At the bottom of a hand shower's handle we need a connection for any standard shower hose. Take as zero the level 3 mm below the lower end of the handle tube.

The tube is stainless 304, 22 mm outside and 1 mm thick, and your part is fixed to it for good, watertight. The hose has a G1/2 nut that takes 10.4 mm of thread beyond its squeezed washer. The washer is 18.4 x 10 mm, and it must seal before the nut runs up against anything.

If the jets block, the full 10 bar stands in the handle and pushes the part out with 310 N. Water is up to 80 °C. The joint is in sight and is handled daily. We make 30,000 hand showers a year.

I make it of the same 304 steel as the handle and weld it in, which leaves no seal to age. It is turned from tube, so the 13 mm waterway is mostly there already.

Upward, a tenon 19.8 mm across and 4 mm long centres it in the 20 mm bore. Then comes a 22 mm collar, 3 mm high, flush with the handle, with a 0.3 mm chamfer at the seam. The 310 N spread round the tube's wall is only about 5 MPa.

Downward, the G1/2 tail is 11 mm long. The nut takes 10.4 mm, so it stops 0.6 mm short of the collar and the washer is squeezed first. A 3 mm relief under the collar lets the thread run out, and 1.2 mm of chamfer starts the nut.

The bore must not eat the sealing face. At 13 mm it leaves the washer a ring 2.7 mm wide.

The model, in OpenSCAD:

```openscad
// Handle inlet. Z points up the handle; z = 0 is the collar's underside, 3 mm below the lower end of the tube.

$fn = 96;

G12 = 20.96;
G_RELIEF = 3;
HANDLE_D = 22;
HANDLE_T = 1;
FERRULE_H = 3;
TENON_L = 4;
TAIL_L = 11;
TAIL_BORE = 13;

TAIL_CHAMFER = 1.2;
FERRULE_CHAMFER = 0.3;

module inlet() {
    tail_r = G12 / 2;
    relief_r = (G12 - 2.6) / 2;
    ferrule_r = HANDLE_D / 2;
    tenon_r = (HANDLE_D - 2 * HANDLE_T - 0.2) / 2;
    bore_r = TAIL_BORE / 2;

    rotate_extrude()
        polygon([
            // tail
            [bore_r, -TAIL_L],
            [tail_r - TAIL_CHAMFER, -TAIL_L],
            [tail_r, -TAIL_L + TAIL_CHAMFER],
            [tail_r, -G_RELIEF],
            // relief
            [relief_r, -G_RELIEF],
            [relief_r, 0],
            // collar
            [ferrule_r, 0],
            [ferrule_r, FERRULE_H - FERRULE_CHAMFER],
            [ferrule_r - FERRULE_CHAMFER, FERRULE_H],
            // tenon
            [tenon_r, FERRULE_H],
            [tenon_r, FERRULE_H + TENON_L],
            [bore_r, FERRULE_H + TENON_L]
        ]);
}

inlet();
```
